We need a fixed pipe that leads the robot's wires up through its first axis and keeps the gearbox grease away from them.

Heights are from its seat in the base.
- **Seat:** a 104 mm bore, 12 mm deep, with a 64 mm hole below. Four M5 threads on a 92 mm circle. An O-ring groove covers 71 to 77 mm diameter. The reducer closes the seat at height 12.
- **Around the pipe:** the fixed reducer has a 71 mm bore. Above it a gear with a 72 mm bore spins at about 1,200 rpm.
- **Seal:** a 70 × 90 × 10 lip seal in the turret, from height 166 to 176. It is pushed on from above and turns ±170° at up to 195°/s.
- **Mouth:** a nylon bushing made for a 62 mm bore, just clear of the turret's top at 176.

There is grease outside and there are moving wires inside. 1,500 a year.

The seal fixes the outside at 70 mm and the bushing fixes the bore at 62 mm, which leaves a 4 mm wall. That is ample for a pipe that carries only a seal's drag. The gear still clears it by 1 mm all round.

I turn it from C45 tube. C45 can be hardened locally, so only the seal's track is hardened and ground, and the rest is blackened.

The foot is a flange of 103.84 mm, a loose fit in its bore, and it covers the O-ring. It is 6 mm thick because the seat is only 12 mm deep: 6 mm of flange and 5 mm of M5 screw head leave 1 mm under the reducer.

The pipe ends at height 182, 6 mm above the turret, so the bushing's lip stands clear. The seal goes on over that end, so the outer edge has a ramp 4 mm long at 30°. A square edge would cut or fold the lip.

The part in FreeCAD (millimetres):

```python
"""Cable pipe. z counts from the floor under the robot: the pipe's seat in the base lies at z = 196."""

import math
import FreeCAD as App
import Part
from FreeCAD import Vector


def circle_of(d, angles, at=(0, 0), first=0):
    """Points on a bolt circle: so many evenly spaced, or at the angles listed."""
    angles = [360 * k / angles for k in range(angles)] if isinstance(angles, int) else angles
    return [(at[0] + d / 2 * math.cos(math.radians(a + first)), at[1] + d / 2 * math.sin(math.radians(a + first))) for a in angles]


LEAD = 0.5
WIDE_PLAY = 0.16
CLEAR = {5: 5.5}  # ISO 273 medium
SEAL_RAMP = 4
RAMP_ANGLE = 30
PIPE_SEAL_BORE = 70
PIPE_Z = 196
PIPE_FLANGE = 104
PIPE_BORE = 62
PIPE_SCREWS = circle_of(92, 4, first=45)
TURRET_TOP = 372

flange_r = (PIPE_FLANGE - WIDE_PLAY) / 2
flange_top = PIPE_Z + 6
pipe_r = PIPE_SEAL_BORE / 2
pipe_top = TURRET_TOP + 6
bore_r = PIPE_BORE / 2
ramp_drop = SEAL_RAMP * math.tan(math.radians(RAMP_ANGLE))

# (radius, station)
profile = [
    (flange_r - LEAD, PIPE_Z),
    (flange_r, PIPE_Z + LEAD),
    (flange_r, flange_top - LEAD),
    (flange_r - LEAD, flange_top),
    (pipe_r, flange_top),
    (pipe_r, pipe_top - SEAL_RAMP),
    (pipe_r - ramp_drop, pipe_top),
    (bore_r + LEAD, pipe_top),
    (bore_r, pipe_top - LEAD),
    (bore_r, PIPE_Z + LEAD),
    (bore_r + LEAD, PIPE_Z),
]
points = [Vector(r, 0, z) for r, z in profile]
face = Part.Face(Part.makePolygon(points + points[:1]))
pipe = face.revolve(Vector(0, 0, 0), Vector(0, 0, 1), 360)

# Screw holes through the flange
holes = [Part.makeCylinder(CLEAR[5] / 2, 8, Vector(x, y, PIPE_Z - 1)) for x, y in PIPE_SCREWS]
pipe = pipe.cut(holes)

result = pipe
Part.show(result)
```
